Where a robot joint turns, a rubber cover band grips the link below and slides on the housing's side of the seam at up to 180°/s. The rubber needs a smooth track there. Measured from the housing's mouth, the housing has a 110 mm bore with a 0.4 mm lead-in. The other link's clamp, 113 mm across, begins 3.2 mm outside the mouth, and the band lies over both at that diameter. A flange 87 mm across turns inside, and the gear's screw heads start 6 mm into the bore. The track is dry, meets dust and splashes, and must be replaceable; 9,000 are made a year.

Rubber on a coated casting would drag and scuff, so the track is acetal, which runs dry at the 0.18 m/s found here. I turn it from tube, which wastes little on so thin a ring.

The visible part is a collar 3 mm wide and 112.9 mm across, a shade under the clamp, so the band bears on it lightly. The clamp stands only 0.2 mm off its face and keeps it from coming out.

Behind the collar a sleeve goes 3 mm into the housing. It is 110.2 mm across for a bore of 110. That press strains it by 0.2%, about 5 MPa in acetal, so it holds without glue and can be levered out. The bore of 107.2 mm stays well clear of the flange that turns inside, and the sleeve ends 3 mm short of the screw heads.

The part in CadQuery (millimetres):

```python
"""Large wear ring."""

import cadquery as cq

LEAD = 0.4  # lead-in chamfer
BOND = 0.05
BAND_T = 1.5
WEAR_TIGHT = 0.1  # on the radius; the next link's clamp or lip keeps the wear ring from coming out

r = 58
band_r, wear_t = r - BAND_T, 3
gear_r = 55

bore, sleeve, land = gear_r - 1.4, gear_r + WEAR_TIGHT, band_r - BOND
profile = [
    (bore, -wear_t),
    (land, -wear_t),
    (land, 0),
    (sleeve, 0),
    (sleeve, 3 - LEAD),
    (sleeve - LEAD, 3),
    (bore, 3),
]

result = cq.Workplane("XZ").polyline(profile).close().revolve(360, (0, 0), (0, 1))
```
